- Carries one main wheel of a 25 kg UAV and must also be its spring. Two per aircraft, 24 a year.
- Datum: the aircraft's centreline and the underside of the mounting plate.
- Plate: flat, 92 mm to each side. M6 bolts 12 and 58 out, in line. The opposite leg uses the other half.
- Fuselage opening for the leg: 66 mm wide.
- Wheel: centre 325 out and 270 down; tyre 140 × 48.
- Axle: M8 stud with an 18 mm flange that seats on the leg's outer face, 298 out.
- Load: 368 N upward at the wheel, from a 3 g landing.
- Grass, mud and fuel.

A flat strip can be leg and spring in one, with no joints to wear. It is cut by laser from 6 mm 7075-T6, bent twice on the brake, drilled and painted.

The highest stress is where the first bend leaves the plate, 71 mm out. There the leg is 60 mm wide, which leaves 3 mm a side in the opening: 368 × 254 / (60 × 6² / 6) = 260 MPa, against a yield near 480.

Bending falls toward the wheel, so the width tapers to 34 mm between the bends. That saves weight and lets more of the leg flex.

The bends are 48° and 42°, with an inside radius of 36 mm, six times the thickness. This alloy cracks in tight bends, so the first legs should be checked there. The foot ends upright, 3 mm clear of the tyre, with an 8.2 mm hole for the axle.

The part in FreeCAD (millimetres):

```python
"""Main leg. y runs out from the aircraft's centreline; the underside of the mounting plate is at z = 337, not 0."""

import math
import FreeCAD as App
import Part
from FreeCAD import Vector

CLEAR = {6: 6.6, 8: 8.2}  # the hole that a screw passes
GEAR_PLATE_Z = 337
MAIN_Z = 67
LEG_T, LEG_W, LEG_R, LEG_ANGLE = 6, (60, 34), 36, 48
LEG_KNEE_Y, LEG_FOOT_Y, LEG_END, LEG_BOLTS_Y = 88, 295, 15, (12, 58)
LEG_TOE_R = 12


def tan(angle):
    return math.tan(math.radians(angle))


def sin(angle):
    return math.sin(math.radians(angle))


def cos(angle):
    return math.cos(math.radians(angle))


def rod(a, b, d):
    """A round bar from a to b."""
    a, b = Vector(*a), Vector(*b)
    return Part.makeCylinder(d / 2, (b - a).Length, a, b - a)


def leg_line():
    """The middle of the left leg's thickness at x = 0: root, knee, ankle and toe."""
    top = GEAR_PLATE_Z - LEG_T / 2
    return [
        Vector(0, 1, top),
        Vector(0, LEG_KNEE_Y, top),
        Vector(0, LEG_FOOT_Y, top - (LEG_FOOT_Y - LEG_KNEE_Y) * tan(LEG_ANGLE)),
        Vector(0, LEG_FOOT_Y, MAIN_Z - LEG_END),
    ]


down = Vector(0, cos(LEG_ANGLE), -sin(LEG_ANGLE))
normal = Vector(0, sin(LEG_ANGLE), cos(LEG_ANGLE))
middle = LEG_R + LEG_T / 2


def leg_taper():
    """The straight between the two bends, over which the leg narrows: its ends."""
    _, knee, ankle, _ = leg_line()
    return knee + down * (middle * tan(LEG_ANGLE / 2)), ankle - down * (middle * tan(45 - LEG_ANGLE / 2))


def leg_side(offset):
    """One side of the leg's profile, offset outward from the middle: its edges from root to toe, and its two ends."""
    root, _, _, toe = leg_line()
    root, toe = root + Vector(0, 0, offset), toe + Vector(0, offset, 0)
    start, end = leg_taper()
    r = middle + offset

    def bend(centre, first, last):
        return [centre + Vector(0, r * cos(a), r * sin(a)) for a in (first, (first + last) / 2, last)]

    knee = bend(start - normal * middle, 90, 90 - LEG_ANGLE)
    ankle = bend(end - normal * middle, 90 - LEG_ANGLE, 0)
    edges = [
        Part.LineSegment(root, knee[0]).toShape(),
        Part.Arc(*knee).toShape(),
        Part.LineSegment(knee[2], ankle[0]).toShape(),
        Part.Arc(*ankle).toShape(),
        Part.LineSegment(ankle[2], toe).toShape(),
    ]
    return edges, root, toe


start, end = leg_taper()
length, wide, narrow = (end - start).Length, LEG_W[0] / 2, LEG_W[1] / 2

outer, outer_root, outer_toe = leg_side(LEG_T / 2)
inner, inner_root, inner_toe = leg_side(-LEG_T / 2)
toe_end = Part.LineSegment(outer_toe, inner_toe).toShape()
root_end = Part.LineSegment(inner_root, outer_root).toShape()
profile = Part.Face(Part.Wire(outer + [toe_end] + inner[::-1] + [root_end]))
profile.translate(Vector(-wide, 0, 0))
leg = profile.extrude(Vector(2 * wide, 0, 0))

for s in (1, -1):
    outline = ((wide, 0), (narrow, length), (narrow, length + 90), (wide + 1, length + 90), (wide + 1, 0))
    points = [start + Vector(s * x, 0, 0) + down * y - normal * 60 for x, y in outline]
    waste = Part.Face(Part.makePolygon(points + points[:1])).extrude(normal * 120)
    leg = leg.cut(waste)

toe_edges = [
    e for e in leg.Edges
    if abs(e.CenterOfMass.z - (MAIN_Z - LEG_END)) < 0.01 and abs(abs(e.CenterOfMass.x) - narrow) < 0.01
]
leg = leg.makeFillet(LEG_TOE_R, toe_edges)

for y in LEG_BOLTS_Y:
    leg = leg.cut(rod((0, y, GEAR_PLATE_Z), (0, y, GEAR_PLATE_Z - LEG_T), CLEAR[6]))
leg = leg.cut(rod((0, LEG_FOOT_Y - LEG_T, MAIN_Z), (0, LEG_FOOT_Y + LEG_T, MAIN_Z), CLEAR[8]))

result = leg
Part.show(result)
```
